Carry a stacker's electrical units on one removable panel in front of a steel bulkhead. Coordinates are x, z: from the truck's centre and the floor.

Bulkhead, tapped M6: (-148, 900), (360, 730), (360, 1100), (-205, 945), (-205, 1102), (50, 728).

M5 units by centre and screw pitch. Four screws: (-55, 805) 168 x 128; (-292, 1020) 138 x 128; (85, 935) 138 x 78; (-95, 1020) 178 x 138. Upright pairs: (78, 803) 154; (150, 805) 118; (235, 835) 78; (318, 790) 78. Level pairs: (322, 864) 58; (235, 752) 78; (265, 915) 138; (275, 1020) 176.

M3 circuit board: x = 18, 88, 158 at z = 998 and 1098.

Room: x within 386 either side, z 709 to 1130, but a pump fills x below -164 up to z = 920, and its two terminals, 120 mm in front of the bulkhead, reach z = 930. Motor controllers cool through their backs. Dry; 200 yearly.

All the units should be wired on the bench and go in as one panel, so every fixing must work from the front. That calls for threads in the plate itself. At 8 mm thick it gives the M5 screws more than a diameter of thread, with no nuts behind.

I choose 6061-T6 aluminium. It spreads the controllers' heat over about 0.25 m², and the bare panel weighs 5.5 kg, where steel of the same thickness would weigh 16 kg. With some 10 kg of units on it, that makes 16 kg to hold in place instead of 26 kg.

The outline is an L laid on its side: 750 mm wide from z = 930 to 1,115, and only from x = -160 to 375 below that, down to z = 715. The step clears the pump. The pump's terminals reach as high as the panel's edge there, so the panel goes in 5 mm high and is lowered once it is past them. Corners have an 8 mm radius.

The blank is laser-cut, then drilled in a jig so that the unit patterns agree from panel to panel. Six 6.6 mm clearance holes take the M6 screws into the bulkhead; the M5 and M3 holes are tapped right through.

The part in CadQuery (millimetres):

```python
"""Electrical plate."""

import cadquery as cq

E_PLATE_T = 8
E_PLATE = [(-160, 715), (375, 715), (375, 1115), (-375, 1115), (-375, 930), (-160, 930)]
E_PLATE_SCREWS = [(-148, 900), (360, 730), (360, 1100), (-205, 945), (-205, 1102), (50, 728)]
UNITS = {  # x, z, width, height
    "Traction controller": (-55, 805, 180, 140),
    "Pump controller": (-292, 1020, 150, 140),
    "Steering drive": (85, 935, 150, 90),
    "Computer": (-95, 1020, 190, 150),
    "Minus block": (78, 803, 44, 166),
    "Main fuse": (150, 805, 70, 130),
    "Main contactor": (235, 835, 70, 90),
    "Precharge relay": (322, 864, 70, 40),
    "Charge contactor": (318, 790, 70, 90),
    "Return contactor": (235, 752, 90, 70),
    "Plus block": (265, 915, 150, 44)}
RAIL_AT = (275, 1020)
RAIL_L = 190
IO_AT = (88, 1048)
IO_HOLES = [(x, y) for x in (-70, 0, 70) for y in (-50, 50)]
CLEAR = {3: 3.4, 4: 4.5, 5: 5.5, 6: 6.6, 8: 9, 10: 11, 12: 13.5}
SIDES = (1, -1)


def grid(width, height, about=(0, 0)):
    return [(about[0] + a * width / 2, about[1] + b * height / 2) for a in SIDES for b in SIDES]


def unit_screws(name):
    """Large units have a screw at each corner, narrow ones one at each end."""
    x, z, width, height = UNITS[name]
    if min(width, height) > 80:
        return grid(width - 12, height - 12, (x, z))
    return [(x + s * (width / 2 - 6) * (width > height), z + s * (height / 2 - 6) * (width < height)) for s in SIDES]


RAIL_SCREWS = [(RAIL_AT[0] + s * (RAIL_L / 2 - 7), RAIL_AT[1]) for s in SIDES]
IO_SCREWS = [(IO_AT[0] - x, IO_AT[1] + y) for x, y in IO_HOLES]


def through(diameter, places):
    return cq.Workplane("XZ").pushPoints(places).circle(diameter / 2).extrude(-E_PLATE_T)


plate = (
    cq.Workplane("XZ")
    .polyline(E_PLATE)
    .close()
    .extrude(-E_PLATE_T)
    .edges("|Y")
    .fillet(8)
    .cut(through(CLEAR[6], E_PLATE_SCREWS))
    .cut(through(5, [at for name in UNITS for at in unit_screws(name)] + RAIL_SCREWS))
    .cut(through(3, IO_SCREWS))
)

result = plate
```
